A spring-applied motor brake opens when this body pulls back a steel armature, 51 mm outside and 15.5 in the bore, over a gap of 0.2 (0.3 when worn) against 152 N from six springs. The springs are 4 mm across and 13.2 long when fitted. Heights are from the seat at its back: the pole face lies at 19, and the armature 0.2 beyond it while the brake holds. A potted coil on a bobbin, 27.1 bore, 39.2 outside and 15.3 long, goes in from that face; its tab, 6.2 wide, carries the coil's socket and reaches 24.6 up from the axis, 2.5 to -y. Three M3 screws enter 7 from behind and three more 5.7 from in front, on a 44 circle at 30, 150 and 270°. The body centres in a 30 mm bearing seat whose bearing lies 2 behind the back, round a 16 mm ring and a 12 mm shaft. The housing bore is 52.6, and a screw tip of the brake lead's outlet, on top of the housing, comes down to 25.4 above the axis at +3 y. 10,000 a year.

The flux needs soft iron, and nearly every feature runs along the axis, so I press and sinter carbon-free iron powder. Drilling and tapping follow, and the poles are ground.

A groove from 27 to 39.4, 15.5 deep, takes the bobbin. It leaves an inner pole of 396 mm² round a 15 mm bore and a larger outer one. A 6.6 notch lets the bobbin's tab out at the rim.

Six pockets, 4.2 wide and 13 deep, sit in the outer pole on a 46 circle. They leave walls of 0.9 at the rim and 1.2 at the groove, too thin to press, so they are drilled with a flat bottom after sintering. The springs stand out by just the 0.2 gap. The three threads run right through and serve both sets of screws, whose tips stay 6.3 apart.

The pilot is 29.8 across and 1.5 long, 0.5 short of the bearing, and hollow to 17 for the ring. A flat at 24.8 clears the screw tip, which the full 52 mm round would hit.

The model, in build123d:

```python
"""Brake magnet body. z = 0 is its back, which a pilot centres in the bearing seat. +Y is up, and +X is the brief's +y."""

from math import cos, radians, sin, tan
from build123d import *

M3 = 3
BORE_LEAD_IN = 0.3
REAR_BEARING = (10, 30, 9)  # 6200
SUPPORT_RING = (10, 16, 1.2)  # DIN 988; it gives the 6200 a shoulder of the catalogue's height
BRAKE_D, BRAKE_FLAT_AT, BRAKE_BORE, MAGNET_BODY_L, BRAKE_PILOT_L = 52, 24.8, 15, 19, 1.5
BRAKE_PILOT_D, BRAKE_PILOT_BORE = REAR_BEARING[1] - 0.2, SUPPORT_RING[1] + 1
COIL_ROOM, COIL_ROOM_L, LEAD_NOTCH_W = (27, 39.4), 15.5, 6.6
BRAKE_PCD, BRAKE_SCREW_ANGLES = 44, (30, 150, 270)
SPRINGS = 6
SPRING_PCD = 46
SPRING_POCKET_D, SPRING_POCKET_L = 4.2, 13
SIGNAL_HOLE = (-2, 2)  # the way in, from the outlet's middle
BRAKE_OUTLET_AT = (-113, -4.5)


def polar(r, angle):
    return r * cos(radians(angle)), r * sin(radians(angle))


def slope(length, angle):
    return length * tan(radians(angle))


BRAKE_SCREWS = [polar(BRAKE_PCD / 2, a) for a in BRAKE_SCREW_ANGLES]
SPRING_SPOTS = [polar(SPRING_PCD / 2, k * 360 / SPRINGS) for k in range(SPRINGS)]
LEAD_NOTCH_AT = BRAKE_OUTLET_AT[1] + SIGNAL_HOLE[1]


def outline(points, plane=Plane.XY):
    """A face through points (u, v) or (u, v, corner radius)."""
    with BuildSketch(plane) as sketch:
        with BuildLine():
            Polyline([p[:2] for p in points], close=True)
        make_face()
        for u, v, r in (p for p in points if len(p) == 3):
            fillet(sketch.vertices().sort_by_distance((u, v, 0))[0], r)
    return sketch.sketch


def half_section(points):
    """The (r, z) section of a turned shape."""
    return outline(points, Plane.XZ)


def ring(bore, outside):
    with BuildSketch() as sketch:
        Circle(outside / 2)
        Circle(bore / 2, mode=Mode.SUBTRACT)
    return sketch.sketch


def brake_section():
    """The magnet body's outline; its flat clears the tip of an outlet's screw."""
    with BuildSketch() as section:
        Circle(BRAKE_D / 2)
        with Locations((0, BRAKE_FLAT_AT)):
            Rectangle(BRAKE_D, BRAKE_D, align=(Align.CENTER, Align.MIN), mode=Mode.SUBTRACT)
    return section.sketch


def coil_room():
    """The coil's groove, and the notch in which its socket stands."""
    with BuildSketch() as room:
        add(ring(*COIL_ROOM))
        with Locations((LEAD_NOTCH_AT, BRAKE_PCD / 2)):
            Rectangle(LEAD_NOTCH_W, 12)
    return room.sketch


def brake_pilot():
    """The (r, z) section of the pilot, which is hollow for the bearing's support ring."""
    r, bore, c = BRAKE_PILOT_D / 2, BRAKE_PILOT_BORE / 2, BORE_LEAD_IN
    return [(bore, 0), (bore + slope(BRAKE_PILOT_L, 10), -BRAKE_PILOT_L), (r - c, -BRAKE_PILOT_L), (r, c - BRAKE_PILOT_L), (r, 0)]


with BuildPart() as body:
    extrude(brake_section(), MAGNET_BODY_L)
    Hole(BRAKE_BORE / 2)
    revolve(half_section(brake_pilot()), Axis.Z)
    with BuildSketch(Plane.XY.offset(MAGNET_BODY_L)):
        add(coil_room())
    extrude(amount=-COIL_ROOM_L, mode=Mode.SUBTRACT)
    with Locations(*[(x, y, MAGNET_BODY_L) for x, y in SPRING_SPOTS]):
        Hole(SPRING_POCKET_D / 2, SPRING_POCKET_L)
    with Locations(*BRAKE_SCREWS):
        Hole(M3 / 2)

result = body.part
```
